Each rod of a foosball table slides and turns in a plain bearing in the side wall. The bearing must come off with the rod in place, so it is made of two halves. Design the half; any two must fit together.

Datum: the wall's inner face, on the rod's axis.
- Rod: 15.9 mm, chromed. Wanted play: 0.2 to 0.5 mm.
- Wall: 38 mm thick, 30 mm hole. The 1 mm inner facing is cut back to 38 mm diameter.
- Two notches, 8 mm across, centred 14 mm either side of the axis, 1 to 7 mm below the inner face, must stop the bearing from turning.
- A nut from outside draws the pair tight. Its thread follows this part's; its sleeve fills the hole to 7 mm from the inner face.
- Loads: 500 N across the axis; 200 N when a row's rubber stop, 31 mm across, hits the inner end.
- Dry or a drop of silicone.
- 9,600 halves a year.

Acetal runs well on chrome without grease, and 9,600 a year pays for an injection mould. The mould parts through the axis, so the half comes out with its thread finished.

The bore is 16.2 mm, for 0.3 mm of play, and 30 mm long from flange to tip. A flange 47 mm across and 4 mm thick takes the rubber stop and rests on the facing outside its 38 mm cut-out.

Behind it a 29.8 mm spigot centres the bearing in the wall's hole, and a 7.8 mm lug drops into the notch.

The thread is 24 mm nominal with a 6 mm lead and two starts. Two starts look the same after half a turn, so any half continues the thread of any other. A small tab on one edge and a groove in the other keep the pair from sliding along each other.

The shell is about 2.5 mm thick under the thread, and its tip is tapered to lead into the nut.

CAD program (FreeCAD, mm):

```python
"""Bearing half."""

from math import radians, tan

import FreeCAD as App
import Part
from FreeCAD import Vector

FACING_HOLE = 38  # the facings stay clear of the bearing seats, under flange and nut
NOTCH_D = 8
NOTCH_AT = 14
DRAFT = 1
FLANGE_D, FLANGE_T, SEAM = 47, 4, 1.4
BEARING_BORE, SHELL_L = 16.2, 26
SPIGOT_D, LUG_D, SPIGOT_FROM, SPIGOT_TO = 29.8, 7.8, 2, 5.5  # the spigot seats in the wall and its lug in the notch
THREAD_D, THREAD_H, THREAD_TIP, THREAD_FLANK, THREAD_PLAY = 24, 1.2, 0.8, 30, 0.3
THREAD_LEAD, THREAD_TURNS, THREAD_FROM = 6, 4, 3.5
KEY_W, KEY_L, KEY_H, KEY_Z, KEY_PLAY = 1.4, 4, 1.5, 1.5, 0.3
SIGNS = (-1, 1)


def bearing_key(side, play=0):
    """The tab on one edge of a bearing half; with play, the groove in its other edge."""
    x = side * (BEARING_BORE + THREAD_D) / 4
    r = (KEY_W + play) / 2
    low, high = KEY_Z - (KEY_L - KEY_W) / 2, KEY_Z + (KEY_L - KEY_W) / 2
    a, b = Vector(x + r, 0, low), Vector(x + r, 0, high)
    c, d = Vector(x - r, 0, high), Vector(x - r, 0, low)
    slot = Part.Wire([
        Part.LineSegment(a, b).toShape(),
        Part.Arc(b, Vector(x, 0, high + r), c).toShape(),
        Part.LineSegment(c, d).toShape(),
        Part.Arc(d, Vector(x, 0, low - r), a).toShape(),
    ])
    return Part.Face(slot).extrude(Vector(0, -side * (KEY_H + play), 0))


def bearing_seam():
    """The groove across the flange where the two halves meet."""
    return Part.makeBox(2 * FLANGE_D, SEAM, FLANGE_T, Vector(-FLANGE_D, -SEAM / 2, -1.5 * FLANGE_T))


def bearing_thread(crest_d, start):
    """The ridges, turn by turn. With two starts the thread is the same when turned half round, so any two halves match."""
    height = THREAD_H + 0.1  # the ridge's foot is sunk in the shell
    tip = THREAD_TIP / 2
    foot = tip + height * tan(radians(THREAD_FLANK))
    helix = Part.makeHelix(THREAD_LEAD, THREAD_LEAD, crest_d / 2)
    corners = [
        Vector(crest_d / 2 - height, 0, -foot),
        Vector(crest_d / 2, 0, -tip),
        Vector(crest_d / 2, 0, tip),
        Vector(crest_d / 2 - height, 0, foot),
    ]
    ridge = helix.makePipeShell([Part.makePolygon(corners + corners[:1])], True, True)
    return [
        ridge.rotated(Vector(0, 0, 0), Vector(0, 0, 1), 90 * s).translated(Vector(0, 0, start + i * THREAD_LEAD))
        for i in range(THREAD_TURNS) for s in SIGNS
    ]


lean, crest = tan(radians(DRAFT)), (THREAD_D - THREAD_PLAY) / 2
root, lug = crest - THREAD_H, NOTCH_AT + NOTCH_D / 2

profile = [
    (BEARING_BORE / 2, -FLANGE_T),
    (FLANGE_D / 2, 0.3 - FLANGE_T),
    *[(d / 2, lean * (FACING_HOLE - d) / 2) for d in (FLANGE_D, THREAD_D)],
    (THREAD_D / 2, SPIGOT_FROM),
    (lug, SPIGOT_FROM + 0.2),
    (lug, SPIGOT_TO - 0.2),
    (root, SPIGOT_TO),
    (root, SHELL_L),
    (BEARING_BORE / 2, SHELL_L),
]
section = Part.Face(Part.makePolygon([Vector(r, 0, z) for r, z in profile + profile[:1]]))
half = section.revolve(Vector(0, 0, 0), Vector(0, 0, 1), 360)
rim = [
    e for e in half.Edges
    if isinstance(e.Curve, Part.Circle) and abs(e.Curve.Center.z - (0.3 - FLANGE_T)) < 1e-6
]
half = half.makeFillet(1.5, rim)

# the spigot and its lug
spigot = Part.makeCylinder(SPIGOT_D / 2, SPIGOT_TO, Vector(0, 0, SPIGOT_FROM)).fuse(
    Part.makeCylinder(LUG_D / 2, SPIGOT_TO, Vector(0, NOTCH_AT, SPIGOT_FROM))
)
around = Part.makeCylinder(FLANGE_D / 2, SPIGOT_TO, Vector(0, 0, SPIGOT_FROM)).cut(spigot)
half = half.cut(around).fuse(bearing_thread(2 * crest, THREAD_FROM))

half = half.common(
    Part.makeCone(root - 0.5 + 2 * SHELL_L, root - 0.5, 2 * SHELL_L, Vector(0, 0, -SHELL_L))
)  # lead-in
half = half.common(
    Part.makeBox(2 * FLANGE_D, FLANGE_D, 4 * SHELL_L, Vector(-FLANGE_D, 0, -2 * SHELL_L))
)
half = half.fuse(bearing_key(1)).cut(bearing_key(-1, KEY_PLAY)).cut(bearing_seam())

result = half
Part.show(result)
```
